Design the case that holds a robot joint's motor and centres it on the reducer. Datum: the front face of the front bearing, z = 0, positive toward the brake. Angles run counter-clockwise, seen from the brake, from the middle of the cable saddle.

- Reducer ring: Ø84.99 mm, z = −10.5 to −0.5, with a 0.5 mm retainer on it. The front bearing must run true to it.
- Gear case neck: Ø87.95, z = −16.5 to −8, with eight M2.5 radial threads at z = −12.75, the first at 11.25°, then every 45°. An O-ring of 1 mm cord lies on its end, squeezed to 0.8.
- Front bearing: 40 × 52 × 7.
- Stator: Ø85, z = 12.5 to 30.5. Coil ends, Ø65.6 to Ø80.6, stand 5.5 mm out at both ends.
- Rear plate: Ø85.95, z = 37 to 43, with three M2.5 radial threads at z = 39.3, at 30°, 150° and 270°.
- A cable saddle needs an M2.5 thread at z = 33.25, at 12°.
- Everything but the saddle, which is screwed on afterwards, passes through a Ø92 bore.
- Torque 2 Nm; the motor's heat must get out.
- 3,000 a year.

Concentricity decides this part. The Ø85 bore for the reducer ring and the Ø52 bearing seat are cut together, so the bearing runs true to the ring, with 0.01 mm of play.

I turn it from 6061 tube, which carries the stator's heat outward. The outside is Ø91.6, to pass the Ø92 bore. That leaves a 3.3 mm wall round the stator, which is bonded in with 0.05 mm of play against a 1 mm ledge.

The floor round the front bearing is 8 mm thick. The coil ends reach down to z = 7, so a trough 12 mm wide and 2 mm deep is milled into the floor; they clear its bottom by 1 mm. Without it they would hit the floor.

The skirt goes 8.2 mm over the gear case's neck. Its wall is 1.8 mm, enough for countersinks 1.35 mm deep. At 2 Nm each of the eight screws there carries about 2,000 / (46 × 8) = 5 N.

The part in build123d (millimetres):

```python
"""Large motor case.

Here z = 0 is the output end of the joint's housing; the brief's datum, the front face of the front bearing, lies at z = 58.
"""

import math
from dataclasses import dataclass
from types import SimpleNamespace
from build123d import *

WRIST_STEP = 102
SHOULDER_STEP = 140  # the upper arm runs this far beside the base axis
GAP = 0.5  # running gap between two links
BOND = 0.05
PITCH = {2: 0.4, 2.5: 0.45, 3: 0.5, 4: 0.7, 5: 0.8, 6: 1, 8: 1.25}
CLEAR = {2: 2.4, 2.5: 2.9, 3: 3.4, 4: 4.5, 5: 5.5, 6: 6.6, 8: 9}
SUNK_HEAD = 2.24
HEAD_FLAT = 0.5
SEAT_RUNOUT = 0.7  # a seat is this much wider than its band, which lies against the shoulder, clear of the next link
JOINT_SIZES = dict(
    size=("Large", "Small"),
    barrel_d=(115, 80), front=(69.5, 52.5), rear=(67, 48.5), step=(SHOULDER_STEP, WRIST_STEP),
    branch_d=(112, 78), blend=(8, 4), band_d=(114, 79), band_w=(10, 8),
    cap_t=(5, 4), cap_eye=(93, 64), cap_round=(2.5, 2), cap_pcd=(104, 71.4), cap_m=(2.5, 2), cap_screw=(10, 8),
    cap_wall=(2, 1.5), cap_skirt=(1.5, 1.2), band_t=(8.5, 8),
    wall=(4.5, 4), mouth_d=(109, 74), land_d=(92, 60), land_w=(15, 12), rim_d=(97, 65), rim_w=(10, 9),
    spigot_d=(88, 56), spigot_len=(13, 8.5), socket_len=(15.5, 12), link_n=(20, 8), link_m=(4, 3), link_screw=(10, 8), link_in=(6.5, 5), draw_screw=(6, 5),
    bored_len=(13.5, 12.5), throat_d=(84, 52),  # a housing's socket is bored this deep
    shoulder_t=(2, 1.5), dish_d=(60, 36), dish_z=(3, -1),
    seal=((70, 78, 5), (35, 42, 4)), cross=((60, 90, 13), (30, 55, 10)), cross_z=(8.5, 7),
    inner_shim=((60, 75), (30, 42)), outer_shim=((80, 90), (45, 55)),
    case_pcd=(100, 66), case_n=(12, 8), case_m=(4, 3), case_screw=(30, 22), head_z=(4, 3.5), seat_z=(25, 19.5),
    clamp_d=(68, 36), clamp_t=(6.5, 1.5), boss_in=(2.5, 1.5), gear_bore=(84, 51), web=(4.5, 5),
    cup_d=(63.5, 35.6), cup_len=(32, 24.5), boss_d=(40, 23), boss_t=(6, 4), bore=(20, 11),
    cup_pcd=(30, 17), cup_n=(8, 6), cup_m=(6, 4), cup_screw=(20, 12),
    spline_d=(85, 50), spline_w=(10, 6), spline_pcd=(75, 44), spline_n=(16, 8), spline_m=(4, 3), spline_screw=(12, 10),
    cam_pcd=(32, 19.5), cam_m=(3, 2), cam_screw=(16, 10), pilot_d=(26, 15), top_d=(26, 14),
    motor_case_d=(91.6, 58), stator=((85, 63, 18), (50, 35, 8)), coil=(5.5, 4), stator_rim=(2.2, 1.6), rotor_bore=(51, 26),
    front_ball=((40, 52, 7), (25, 32, 4)), rear_ball=((30, 42, 7), (17, 23, 4)), rear_boss=(3.2, 1.2), trough=((12, 2), (6, 1)),
    plate_d=(86, 53), plate_m=(2.5, 2), plate_screw=(8, 6), lead_slot=(10, 8), lead_r=(38, 22),
    brake_d=(70, 38), brake_h=(13, 9), ear_t=(3.5, 2.5), hub_d=(29, 16), hub_af=(26.4, 14.4), ring_d=(52, 34),
    pillar_r=(39, 23), pillar_len=(15, 12), pillar_m=(3, 2.5), pillar_af=(5.5, 4), spacer_len=(3, 3), board_screw=(10, 10),
    tube_d=(17, 9), tube_bore=(15, 6.5), tube_seal=((17, 23, 3), (9, 13, 3)), tube_ball=((17, 23, 4), (8, 12, 3.5)),
    tube_press=(0.034, 0.028),  # the upper limit of r6, in the output flange's H7 seat
    board_d=(94, 63), board_bore=(16, 8), grip_bore=(3.3, 2.8), notch_r=(38, 26), notch_w=((26, 7, 14, 8), (8, 6, 10, 7)),
    bus_angle=(0, -27), motor_plug=("MR30", "JST XH"), plug_r=(27, 20.5),
    rated=(140, 12), peak=(150, 28),  # N m; motor x ratio x 0.75 gives 142 and 18, and the reducers bear 140 and 14 on average
)
PLATE_N = 3
LIP = 1
WASHER_T = 1.2
PILOT_LEN = 3
READER_T = 1.2
READER_GAP = 0.7
RETAINER_T = 0.5
CORD_GAP = 0.8
RING_HUB = 3
TIE_TAB = (9.5, 1.5)


def joint_sizes(column):
    """One module's sizes, with the heights of its stack."""
    j = SimpleNamespace(**{name: pair[column] for name, pair in JOINT_SIZES.items()})
    j.branch = j.step - j.front - GAP
    j.cap_z = j.front + j.rear - j.cap_t
    j.seat_d = j.band_d - 2 * j.band_t
    j.socket_t = (j.seat_d - j.spigot_d) / 2
    j.band_z = -GAP - SEAT_RUNOUT - j.band_w
    j.link_z, j.key_z = -GAP - j.link_in, -GAP - j.band_w / 2
    j.link_grip = j.socket_t - HEAD_FLAT
    j.nose_z = -GAP - j.spigot_len
    j.flange_d = j.mouth_d - 0.6
    j.cup_z = j.cross_z + j.cross[2]
    j.boss_z = j.cup_z + j.clamp_t - j.boss_in
    j.motor_z = j.boss_z + j.cup_len
    j.spline_z = j.motor_z - j.spline_w
    j.cam_z = j.spline_z + 1
    j.web_z = j.spline_z - j.web
    j.neck_d, j.neck_z, j.neck_top = j.spline_d + 3, j.web_z - 1.5, j.spline_z + 2.5
    j.front_ball_z = j.motor_z + RETAINER_T
    j.front_ball_top = j.front_ball_z + j.front_ball[2]
    j.shaft_z = j.front_ball_z - PILOT_LEN
    j.floor_z = j.front_ball_top + LIP
    j.stack_z = j.floor_z - j.trough[1] + 1 + j.coil
    j.coil_top = j.stack_z + j.stator[2] + j.coil
    j.tie_z = j.coil_top - j.coil / 2
    j.plate_z = j.coil_top + 1
    j.rear_ball_z = j.plate_z - j.rear_boss
    j.washer_z = j.rear_ball_z + j.rear_ball[2]
    j.brake_z = j.washer_z + WASHER_T + LIP
    j.hub_top = j.brake_z + 5
    j.reader_z = j.brake_z + j.ear_t + j.pillar_len
    j.ring_top = j.reader_z - READER_GAP
    j.shaft_top = j.ring_top - 1.5
    j.tube_ball_z = j.shaft_top - 3.5 - j.tube_ball[2]
    j.ring_hub_d = j.tube_ball[0] + 2 * RING_HUB
    j.board_z = j.reader_z + READER_T + j.spacer_len  # a wrist board has 10.2 under its cap, for plugs that stand 8.8 high over their latches
    j.tube_z, j.tube_top = j.dish_z + 4, j.ring_top + RING_HUB
    return j


LARGE = joint_sizes(0)


def corners(profile):
    """A half section, given as (diameter, z) or (diameter, z, chamfer), as (radius, z) points."""
    points, out = [Vector(p[0] / 2, p[1]) for p in profile], []
    for k, point in enumerate(points):
        if len(profile[k]) == 2:
            out.append(point)
        else:
            out += [point + (other - point).normalized() * profile[k][2] for other in (points[k - 1], points[(k + 1) % len(points)])]
    return [(round(p.X, 4), round(p.Y, 4)) for p in out]


def half_section(profile, at=Location()):
    with BuildSketch(Plane(at * Plane.XZ.location)) as section:
        with BuildLine():
            Polyline(corners(profile), close=True)
        make_face()
    return section.sketch


def spaced(count, start=0):
    return [start + k * 360 / count for k in range(count)]


def radial(d, angles, z):
    """Places round a wall; each looks outward."""
    return [Rot(0, 0, a) * Pos(d / 2, 0, z) * Rot(0, 90, 0) for a in angles]


@dataclass
class Holes:
    """Like holes. Each place lies on the surface and looks out of the work."""

    name: str
    places: list
    d: float
    depth: float  # of the full diameter, or of the thread
    tap: bool = False
    blind: bool = False
    ream: bool = False
    sink: float = 0  # diameter of a countersink
    seat: tuple = None  # diameter and depth of a counterbore
    fine: float = 0  # pitch, if not coarse
    tight: float = 0  # how far under size a pressed pin's hole is reamed
    cone: float = 0  # height of the drill's point, in diameters

    @property
    def pitch(self):
        return self.fine or PITCH[self.d]

    @property
    def drill(self):
        return round(self.d - (self.pitch if self.tap else 0.2 if self.ream else 0), 2)

    @property
    def drilled(self):
        """Depth of the drill's full diameter."""
        return self.depth + (2 * self.pitch if self.tap else 0.6)


def cut_holes(*patterns):
    for h in patterns:
        above = 0.2
        mouth = [(h.d, above)]
        if h.sink:
            mouth = [(h.sink + 2 * above, above), (h.d, (h.d - h.sink) / 2)]
        if h.seat:
            mouth = [(h.seat[0], above), (h.seat[0], -h.seat[1]), (h.d, -h.seat[1])]
        step = [(h.drill, -h.depth)] if h.drill < h.d else []
        end = [*step, (h.drill, -h.drilled), (0, -h.drilled - h.cone * h.drill)] if h.blind else [(0, -h.depth)]
        bit = Solid.revolve(half_section([(0, above), *mouth, (h.d, -h.depth), *end]).face(), 360, Axis.Z)
        with Locations(*h.places):
            add(bit, mode=Mode.SUBTRACT)


def plate_places(j, d):
    return radial(d, spaced(PLATE_N, 30), j.plate_z + 2.3)


def skirt_places(j, d):
    return radial(d, spaced(j.spline_n // 2, 180 / j.spline_n), j.web_z + j.web / 2)


def tie_places(j, d):
    return radial(d, [round(math.degrees(2 * TIE_TAB[0] / j.motor_case_d))], j.tie_z)


def ring_split(bearing):
    """The inner ring's outside and the outer ring's inside."""
    bore, d, _ = bearing
    return round(bore + (d - bore) * 0.4, 1), round(d - (d - bore) * 0.4, 1)


def motor_case_profile(j):
    """Its skirt goes over the gear case's neck; the circular spline centres it, in a bore that is cut together with the bearing's seat."""
    face, step, seat, ledge, eye = j.neck_z + 0.3, j.neck_top + CORD_GAP, j.stator[0] + BOND, ledge_d(j), ring_split(j.front_ball)[1]
    return [(j.neck_d, face, 0.3), (j.motor_case_d, face), (j.motor_case_d, j.brake_z, 0.3), (j.plate_d, j.brake_z, 0.3), (j.plate_d, j.plate_z),
            (seat, j.plate_z), (seat, j.stack_z), (ledge, j.stack_z), (ledge, j.floor_z), (eye, j.floor_z), (eye, j.front_ball_top),
            (j.front_ball[1], j.front_ball_top), (j.front_ball[1], j.front_ball_z, 0.3), (j.spline_d, j.front_ball_z), (j.spline_d, step, 0.3), (j.neck_d, step)]


def motor_case_holes(j):
    return [Holes("wall screws", skirt_places(j, j.motor_case_d) + plate_places(j, j.motor_case_d), CLEAR[j.plate_m], 3.5, sink=SUNK_HEAD * j.plate_m),
            Holes("tie mount screw", tie_places(j, j.motor_case_d), 2.5, 4.5, tap=True)]


def ledge_d(j):
    return j.stator[0] - 2


j = LARGE

width, depth = j.trough
with BuildPart() as case:
    revolve(half_section(motor_case_profile(j)), Axis.Z)
    with BuildSketch(Plane.XY.offset(j.floor_z)):  # a trough for the coils' ends, round the front bearing
        Circle(ledge_d(j) / 2)
        Circle(ledge_d(j) / 2 - width, mode=Mode.SUBTRACT)
    extrude(amount=-depth, mode=Mode.SUBTRACT)
    cut_holes(*motor_case_holes(j))

result = case.part
```
